- The black rear face through which an indoor robot docks. It holds two charging contacts (43.2 V, 5 A) and an infrared receiver, and insulates them from the frame.
- Datum: a steel wall's rear face, x = 0, rearward positive; heights from the floor.
- Wall: M4 threads at y ±100, heights 84 and 136; reached only from behind the robot.
- Contacts: 72 x 14 mm, centred at y ±44, height 98, backs at x 33.5; two M4 studs each, 44 apart.
- Receiver: M18 barrel at y 0, height 126, bezel seat at x 34.
- Surrounding shell: opening 264 wide, lower edge at height 63, R8 corners; above 165 it widens by 9 mm a side up to its top at 190. The shell's face is at x 40.7 at height 65 and 36.5 at 146, then slopes 13 mm inward by 190. The shell lifts 1.5 mm while it is fitted.
- 200 a year.

The panel must insulate, look finished and hold its shape round the contacts. I mould it in ABS as an open box with 3 mm walls. It is small, and everything draws along x, so a simple two-part tool makes it without slides.

The outside is 263 mm wide at the wall and about 260.5 at the face, which leaves the shell about 1.7 mm on each side up to height 165. Above that the shell's opening widens and the panel doesn't, so the gap grows to about 10 mm at height 187. Its lower edge rises from 65.5 to nearly 67, so it stays 2 mm clear when the shell lifts. The face lies about 3.5 mm behind the shell's and follows its slope. The side walls have 2° of draft.

The screws go in from outside, down four 9 mm wells inside 14 mm bosses, onto a 3 mm floor at the steel wall. An M4 cap head is 7 mm wide, so it passes.

Each contact lies in a bed with 0.3 mm of play all round, which keeps it from turning. The receiver's hole is 18.6 mm. Radii of 0.8 mm ease the boss roots.

The model, in CadQuery:

```python
"""Docking panel. The black moulding in the rear of the skirt (the surrounding shell), at its place on the steel wall. Here x runs forward from the robot's middle, and the wall's rear face lies at x = -350; z is the height from the floor. Its screws go in from outside, down four wells."""

import math
import cadquery as cq

CORNER_X = 303
SKIRT_R, SKIRT_Z, SKIRT_TOP, SKIRT_DRAFT = 90, 22, 190, 3
SHOULDER_Z = 146
SHOULDER_IN = 13
SHOULDER_BLEND = 50
DOCK_W = 264
DOCK_Z = 63
DOCK_R = 8
SLIDER_RIDE = 1.5
FASCIA_GAP, FASCIA_SUNK = 0.5, 3.5
FASCIA_T, FASCIA_DRAFT, FASCIA_BOSS, FASCIA_WELL, FASCIA_ROOT = 3, 2, 14, 9, 0.8
FASCIA_SCREWS = [(y, z) for y in (-100, 100) for z in (84, 136)]
CONTACT_Y, CONTACT_Z, CONTACT_L, CONTACT_H = 44, 98, 72, 14
CONTACT_STUDS = 44
CONTACT_SUNK = 2
RECEIVER_Z = 126
RECEIVER_D = 18
FRAME_REAR = -350
PANEL_PLAY = 0.3
CLEAR = {3: 3.4, 4: 4.5, 5: 5.5, 6: 6.6, 8: 9}  # ISO 273 medium
AFT = (-1, 0, 0)
LEFT = (0, 1, 0)


def facing(point, way):
    return cq.Workplane(cq.Plane(origin=point, xDir=LEFT, normal=way))


def rounded(width, height, radius):
    return cq.Sketch().rect(width, height).vertices().fillet(radius)


def skirt_r(z):
    """The skirt's corner radius at height z, below the shoulder."""
    return SKIRT_R - (z - SKIRT_Z) * math.tan(math.radians(SKIRT_DRAFT))


def fascia_x(z):
    return -CORNER_X - skirt_r(z) + FASCIA_SUNK


CONTACT_X = round(fascia_x(CONTACT_Z) + CONTACT_SUNK, 1)
CONTACT_AT = [(CONTACT_X, side * CONTACT_Y, CONTACT_Z) for side in (-1, 1)]
RECEIVER_AT = (fascia_x(RECEIVER_Z), 0, RECEIVER_Z)


def fascia_form(t):
    """The docking panel's outer form with the contacts' beds, or the form that lies t within it."""
    low, high, half = DOCK_Z + SLIDER_RIDE + 2 * FASCIA_GAP, SKIRT_TOP - FASCIA_GAP, DOCK_W / 2 - FASCIA_GAP
    shoulder = fascia_x(SHOULDER_Z) + t
    side = (
        cq.Workplane("XZ")
        .polyline([(FRAME_REAR, low), (FRAME_REAR, SKIRT_TOP), (shoulder + SHOULDER_IN, SKIRT_TOP),
                   (shoulder, SHOULDER_Z), (fascia_x(low) + t, low)])
        .close()
        .extrude(half, both=True)
        .edges(cq.selectors.NearestToPointSelector((shoulder, 0, SHOULDER_Z)))
        .fillet(SHOULDER_BLEND - t)
    )
    form = (
        facing((FRAME_REAR, 0, (low + high) / 2), AFT)
        .placeSketch(rounded(2 * (half - t), high - low - 2 * t, DOCK_R - t))
        .extrude(50, taper=FASCIA_DRAFT)
        .intersect(side)
    )
    # the rim of the front, without the lines across it at the shoulder
    form = (
        form.edges()
        .filter(lambda e: e.BoundingBox().xmax < FRAME_REAR - 10
                and (abs(e.Center().y) > half / 2 or not low + 2 * DOCK_R < e.Center().z < high - 2 * DOCK_R))
        .fillet(FASCIA_T + 1 - t)
    )
    for point in CONTACT_AT:
        bed = (
            facing(point, AFT)
            .workplane(offset=-t)
            .placeSketch(rounded(CONTACT_L + 0.6 + 2 * t, CONTACT_H + 0.6 + 2 * t, 2.3 + t))
            .extrude(2 * CONTACT_SUNK + t, taper=-FASCIA_DRAFT)
        )
        form = form.cut(bed)
    if t:
        # the mouths of the beds
        mouths = cq.selectors.BoxSelector(
            (fascia_x(DOCK_Z), -half + 20, CONTACT_Z - CONTACT_H),
            (CONTACT_X + t - 1, half - 20, CONTACT_Z + CONTACT_H),
            boundingbox=True,
        )
        form = form.edges(mouths).fillet(FASCIA_ROOT)
    return form


panel = fascia_form(0).cut(fascia_form(FASCIA_T))

for y, z in FASCIA_SCREWS:
    depth, foot = FRAME_REAR - fascia_x(z), facing((FRAME_REAR, y, z), AFT)
    panel = panel.union(foot.circle(FASCIA_BOSS / 2).extrude(depth - FASCIA_T / 2, taper=-1))
    root = cq.Vector(fascia_x(z) + FASCIA_T, y, z)
    panel = (
        panel.edges()
        .filter(lambda e: (e.positionAt(0.5) - root).Length < FASCIA_BOSS
                and abs((e.positionAt(0.5) - root).x) < 0.6)
        .fillet(FASCIA_ROOT)
    )
    floor = facing((FRAME_REAR - FASCIA_T, y, z), AFT)
    well = floor.circle(FASCIA_WELL / 2).extrude(depth, taper=-1).faces(">X").edges().fillet(FASCIA_ROOT)
    panel = panel.cut(well)
    panel = panel.cut(floor.circle(CLEAR[4] / 2).extrude(FASCIA_T, both=True))

panel = panel.cut(
    facing(RECEIVER_AT, AFT).circle(RECEIVER_D / 2 + PANEL_PLAY).extrude(2 * FASCIA_T, both=True)
)

for point in CONTACT_AT:
    studs = (
        facing(point, AFT)
        .pushPoints([(-CONTACT_STUDS / 2, 0), (CONTACT_STUDS / 2, 0)])
        .circle(CLEAR[4] / 2)
        .extrude(FASCIA_T, both=True)
    )
    panel = panel.cut(studs)

result = panel
```
